One half of a cylinder's piston rod, the one that acts as the nut. Its inner end face is the datum and presses on an aluminium piston, whose 5 mm bore is chamfered to 5.6 mm.

Through that bore comes the mating half: a 4.97 mm pilot reaching 2 mm past the datum, then an M4 stud ending at 9.5 mm, with usable thread from 3.6 mm. The joint clamps with 1800 N.

The outside slides in an 8 mm H7 bearing and a rubber lip seal. When the rod is drawn in, the seal's groove ends 17.4 mm from the datum and the cylinder's end face is at 21.2 mm; the tip may then reach as far as 30 mm. Customers fix tooling there with an M4 screw that needs 8 mm of full thread, holding the rod with a spanner. We build 5,000 a year, greased for life, for dry rooms.

Two blind M4 holes share one short rod, and they nearly fill its length. From the inner end, a 5 mm socket runs to 4.3 mm, so the thread stays off the stud's run-out. Full thread follows to 9.8 mm, and the drill goes to 11.9 mm. From the tip, 8 mm of full thread needs a 10.1 mm drilling. In a 24.5 mm rod this leaves about 1.3 mm of solid metal between the drill points.

The socket's wall is 1.5 mm thick and its chamfered face carries 1800 / 21.6 = 83 MPa, easy for cold-drawn stainless 303. I turn it and grind the shank to 7.97 mm for the bearing and seal.

Drawn in, the tip stands 3.3 mm outside the cylinder. It has flats 6 mm across and 3.5 mm long. The ramp behind them begins at 19.3 mm, 1.9 mm clear of the seal's groove. A 30-degree chamfer leads the tip through the seal.

The part in build123d (millimetres):

```python
"""Rod B. Its socket takes rod A's pilot and stud."""

import math
from build123d import *

ROD = 8
STROKE = 10  # +1.0 / 0
M4, M4_PITCH, M4_DRILL = 4, 0.7, 3.3
DRILL_POINT = 140
TAP_LEAD = 1.5
TAP_ROOM = 1.5  # pitches of drilled hole under a tap's tip
THREAD_MOUTH = 0.2  # countersink beyond the major diameter
LEAD_IN = 0.3  # chamfer on what is put into something, and on what takes it
EDGE_BREAK = 0.15
BODY_L = 46
PISTON_L = SPACER_L = 7
SPIGOT = 5  # H7 in piston, spacer and rod B
STACK_L = PISTON_L + SPACER_L
ROD_D = ROD - 0.03  # f8, runs in the H7 bearing
ROD_IN = 3.5  # a tip's projection at the end of the nominal stroke
ROD_L = (BODY_L + STROKE + 2 * ROD_IN - STACK_L) / 2
TIP_CHAMFER_L = 0.8
TIP_RAMP = 30  # degrees, of the tip's chamfer and behind the flats
FLATS_AF, FLATS_L = 6, 3.5
TIP_THREAD_L = 8  # full thread, M4 x 0.7
TIP_TAP_L = TIP_THREAD_L + TAP_LEAD * M4_PITCH
TIP_DRILL_L = TIP_TAP_L + TAP_ROOM * M4_PITCH
PILOT_L = 2  # of the spigot, inside rod B
STUD_L = 7.5  # M4 x 0.7, beyond the pilot
STUD_PLAIN_L = 1.6  # cone and plain shank; the thread runs out here, with no groove to weaken the stud
SOCKET_L = PILOT_L + STUD_PLAIN_L + M4_PITCH  # keeps rod B's thread off the stud's run-out
SOCKET_THREAD_L = PILOT_L + STUD_L + 0.3  # full thread, from the inner end face
SOCKET_TAP_L = SOCKET_THREAD_L + TAP_LEAD * M4_PITCH
SOCKET_DRILL_L = SOCKET_TAP_L + TAP_ROOM * M4_PITCH


def tan(degrees):
    return math.tan(math.radians(degrees))


def tapped_hole(d, drill, tap_l, drill_l, point=DRILL_POINT, mouth=THREAD_MOUTH):
    """The room of a blind tapped hole that runs down from z = 0."""
    countersink = [(d / 2, -mouth)] if mouth else []
    with BuildPart() as hole:
        with BuildSketch(Plane.XZ):
            Polygon((0, 0), (0, -drill_l - drill / 2 * tan(90 - point / 2)), (drill / 2, -drill_l), (drill / 2, -tap_l),
                    (d / 2, -tap_l), *countersink, (d / 2 + mouth, 0), align=None)
        revolve(axis=Axis.Z)
    return hole.part


def corners(sketch, *points):
    """The vertices of a half section at these (diameter, z)."""
    return [sketch.vertices().sort_by_distance((d / 2, z))[0] for d, z in points]


def rod_shank():
    """What both rods share: the ground shank, and the tip with its chamfer, wrench flats and M4 thread."""
    root, out = ROD_L - FLATS_L, ROD / 2 + 1
    thread = tapped_hole(M4, M4_DRILL, TIP_TAP_L, TIP_DRILL_L)
    with BuildPart() as shank:
        with BuildSketch(Plane.XZ) as half:
            Polygon((0, 0), (ROD_D / 2, 0), (ROD_D / 2, ROD_L - TIP_CHAMFER_L), (ROD_D / 2 - TIP_CHAMFER_L * tan(TIP_RAMP), ROD_L), (0, ROD_L), align=None)
            chamfer(corners(half, (ROD_D, 0)), EDGE_BREAK)
        revolve(axis=Axis.Z)
        with BuildSketch(Plane.XZ):
            Polygon((FLATS_AF / 2, ROD_L), (FLATS_AF / 2, root), (out, root - (out - FLATS_AF / 2) / tan(TIP_RAMP)), (out, ROD_L), align=None)
            mirror(about=Plane.YZ)
        extrude(amount=ROD / 2, both=True, mode=Mode.SUBTRACT)
        with Locations((0, 0, ROD_L)):
            add(thread, mode=Mode.SUBTRACT)
    return shank.part


shank = rod_shank()
thread = tapped_hole(M4, M4_DRILL, SOCKET_TAP_L - SOCKET_L, SOCKET_DRILL_L - SOCKET_L, mouth=0)
with BuildPart() as rod:
    add(shank)
    with Locations(Rot(X=180)):
        CounterSinkHole(SPIGOT / 2, SPIGOT / 2 + LEAD_IN, depth=SOCKET_L, counter_sink_angle=90)
        with Locations((0, 0, -SOCKET_L)):
            add(thread, mode=Mode.SUBTRACT)

result = rod.part
```
